The nose of our quadcopter needs a left side wall that guards the flight camera and ties three plates together. Zero is on the floor under the frame's centre, x left, y aft, z up.

M3 screws enter at x = 13.5: downward from the top plate's underside (z = 37) at y = −26.5, −36.7 and −53.5; upward from the middle plate (z = 14) at y = −26.5; upward from the bottom plate (z = 5.5) at y = −62.5. The top plate is 2 mm thick and ends squarely at y = −59.

The camera's side is at x = 9.5, with 1 mm of soft packing outside it. It pivots at y = −65, z = 22.5, and its lens reaches 13.5 mm forward. A soft insert round the pivot sits in an opening of your choice and must not turn. Propeller tips pass at x = 21.

A 160 g action camera above adds up to 12 N, shared with the right wall. Nose-first crashes are routine. 300 a year.

Routine crashes and short threads call for a strong alloy, so the cheek is milled from 7075 plate. It is 6 mm thick, from x = 10.5 to 16.5. That leaves 1.5 mm of metal either side of an M3 thread and 4.5 mm to the propeller tips.

The outline reaches nearly 3 mm ahead of the level lens, so a flat wall meets the cheek first. Behind the camera it narrows to an arm that drops to the middle plate.

The opening round the pivot is a hexagon, which stops the insert from turning. A triangular window lightens the rear. Two of the five threads break into these windows, leaving 3 and 3.5 mm of metal to hold.

At the front, a step rises beside the top plate's end. A cutter would leave a rounded corner there, so a 2.6 mm cross hole clears it for the plate's square edge. The outer edges have a 0.6 mm chamfer.

The model, in CadQuery:

```python
"""Left cheek."""

import cadquery as cq

FOOT_T, ARM_T, PLATE_T, TOP_T, POST_H = 5.5, 6, 2.5, 2, 23
Z_ARM = FOOT_T
Z_MOTOR = Z_ARM + ARM_T
Z_DECK = Z_MOTOR + PLATE_T
Z_TOP = Z_DECK + POST_H
Z_ROOF = Z_TOP + TOP_T
M3 = 3
M3_CORE = 2.5
POST_X, POST_Y = 13.5, 26.5
NOSE_SCREW_Y = -62.5
MOUNT_SCREW_Y = (-36.7, -53.5)
CHEEK_IN, CHEEK_T, CHEEK_CHAMFER = 10.5, 6, 0.6
CHEEK = [(-20.5, Z_TOP, 0.8), (-27, 27.5, 4), (-27.5, 24, 4), (-25.3, 21, 4), (-21, Z_DECK, 0.8), (-29.5, Z_DECK, 0.8), (-32, 22.5, 3), (-36, 24.3, 3), (-48.5, 19, 3),
         (-56, Z_ARM, 1), (-72, Z_ARM, 2), (-81.8, 22.2, 3.5), (-73, 37.6, 2), (-59.3, Z_ROOF, 0), (-59.3, Z_TOP, 0)]
CHEEK_HEX = [(-51, 22.5, 2.5), (-58.3, 34.6, 2.5), (-70.3, 33.7, 2.5), (-77.5, 22.2, 2.5), (-69.5, 9, 2.5), (-59.3, 9, 2.5)]
CHEEK_TRIANGLE = [(-24.5, 34, 1.3), (-52.1, 34, 1.3), (-47, 24.3, 1.3)]
CHEEK_TAP, CHEEK_DRILL = 4.8, 5.6
RELIEF_D, RELIEF_AT = 2.6, (CHEEK[-1][0] + 1.1, Z_TOP + 0.65)  # lets the top plate into its step


def profile(rows):
    """A flat outline through rows of (u, v, corner radius)."""
    outline = cq.Sketch().face(cq.Wire.makePolygon([cq.Vector(u, v, 0) for u, v, _ in rows], close=True))
    for u, v, radius in rows:
        if radius:
            outline = outline.vertices(cq.selectors.NearestToPointSelector((u, v, 0))).fillet(radius).reset()
    return outline


CHEEK_HOLES = [(-POST_Y, Z_TOP, -1, 0), (MOUNT_SCREW_Y[0], Z_TOP, -1, 3.5), (MOUNT_SCREW_Y[1], Z_TOP, -1, 0), (-POST_Y, Z_DECK, 1, 0), (NOSE_SCREW_Y, Z_ARM, 1, 4.5)]

side = cq.Workplane("YZ", origin=(CHEEK_IN, 0, 0))
cheek = side.placeSketch(profile(CHEEK)).extrude(CHEEK_T)
for window in (CHEEK_HEX, CHEEK_TRIANGLE):
    cheek = cheek.cut(side.placeSketch(profile(window)).extrude(CHEEK_T))
cheek = cheek.faces(">X").edges().chamfer(CHEEK_CHAMFER)
cheek = cheek.cut(side.pushPoints([RELIEF_AT]).circle(RELIEF_D / 2).extrude(CHEEK_T))
for y, z, way, depth in CHEEK_HOLES:
    seat = cq.Workplane("XY", origin=(POST_X, y, z))
    cheek = cheek.cut(seat.circle(M3 / 2).extrude(way * (depth or CHEEK_TAP)))
    cheek = cheek.cut(seat.circle(M3_CORE / 2).extrude(way * (depth or CHEEK_DRILL)))

result = cheek
```
